A 2 kg gimbal hangs from this shaft and turns with it under a drone. Electrical leads run down through its middle.

Z = 0 is the underside of the fixed deck.
- Two bearings, 30 × 42 × 7 mm, lie at Z = −26.2 to −19.2 and −3.2 to 3.8.
- The motor's rotor fills the space between them. An encoder ring lies above, to Z = 8.8, then a KM6 locknut (M30 × 1.5, 7 mm high). All have 30 mm bores.
- The fixed housing ends at Z = −27.2.
- The gimbal's beam has its top face at Z = −32, with a 32.05 mm centring bore. Four M3 screws come up through 4 mm of metal on a 46 mm circle.
- A fixed slip ring, 12.5 mm across, hangs inside down to Z = −4.1. Plugs of 10 × 5 mm must pass.
- A fixed bridge crosses at Z = 17.4.
- Loads: 40 N downward, 20 N sideways 138 mm below the lower bearing, 0.9 N m torque.

40 a year.

One nut should hold the whole stack. I therefore turn a plain 30 mm journal with a shoulder at Z = −26.2. The locknut draws encoder ring, bearings and rotor down against it, and the rotor's hub sets the bearing spacing. The gimbal hangs on this nut. A KM6 has no lock of its own, and the shaft has no slot for a tab washer, so the thread gets fresh threadlocker each time the nut is tightened.

The bore is 24 mm. That leaves 5.75 mm round the slip ring and lets the plugs through. The wall is 3 mm, and 1.9 mm in the relief below the thread. The side load gives 20 × 138 = 2,760 N mm at the lower bearing. On 1,565 mm³ that is under 2 MPa, so bending doesn't set the wall. I choose 7075-T6 because a fine thread in a thin wall has to stand repeated tightening.

The lower flange is 54 mm across and 4 mm thick, tapped M3 in a jig. It starts 0.8 mm below the housing. A 32 mm pilot, 1.5 mm long, centres the beam with 0.05 mm of play. The top ends at Z = 16.3, 1.1 mm under the bridge.

The model, in OpenSCAD:

```openscad
// Yaw shaft.

$fn = 96;

// bearings 6806, locknut KM6
bore = 30;
width = 7;
hollow = 24;
flange = 54;
pcd = 46;
nut_h = 7;
thread = 1.5;

CAP_FACE = -3.2;
MOTOR_ROOM = 16;
OUTPUT_T = 4;
PILOT_H = 1.5;
RING_H = 5;
eps = 0.01;

front_bearing_z = CAP_FACE - MOTOR_ROOM - width;
output_z = front_bearing_z - 1.8 - OUTPUT_T;
nut_z = CAP_FACE + width + RING_H;
shaft_end_z = nut_z + nut_h + 0.5;

relief_w = 2.5;
relief_d = bore - 1.5 * thread;

module bolt_circle(pcd) {
    for (angle = [45, 135, 225, 315])
        rotate(angle) translate([pcd / 2, 0]) children();
}

// From the bore round the pilot and the flange to the shoulder behind it.
function output_flange_profile(face) =
    let (r = hollow / 2, pilot = bore / 2 + 1, rim = flange / 2, back = face + OUTPUT_T) [
        [r, face - PILOT_H + 0.5],
        [r + 0.5, face - PILOT_H],
        [pilot - 0.4, face - PILOT_H],
        [pilot, face - PILOT_H + 0.4],
        [pilot, face],
        [rim - 0.3, face],
        [rim, face + 0.3],
        [rim, back - 0.3],
        [rim - 0.3, back],
        [bore / 2 + 1.3, back]
    ];

module thread_relief() {
    translate([relief_d / 2, nut_z - 0.5 - relief_w])
        square([bore, relief_w]);
}

module shaft_profile() {
    r = bore / 2;
    end = shaft_end_z;
    polygon(concat(output_flange_profile(output_z), [
        [r + 1.3, front_bearing_z],
        [r, front_bearing_z],
        [r, end - 0.7 * thread],
        [r - 0.7 * thread, end],
        [hollow / 2 + 0.3, end],
        [hollow / 2, end - 0.3]
    ]));
}

module drive_shaft() {
    difference() {
        rotate_extrude()
            difference() {
                shaft_profile();
                thread_relief();
            }
        bolt_circle(pcd)
            translate([0, 0, output_z - eps])
                cylinder(d = 3, h = OUTPUT_T + 2 * eps);
    }
}

drive_shaft();
```
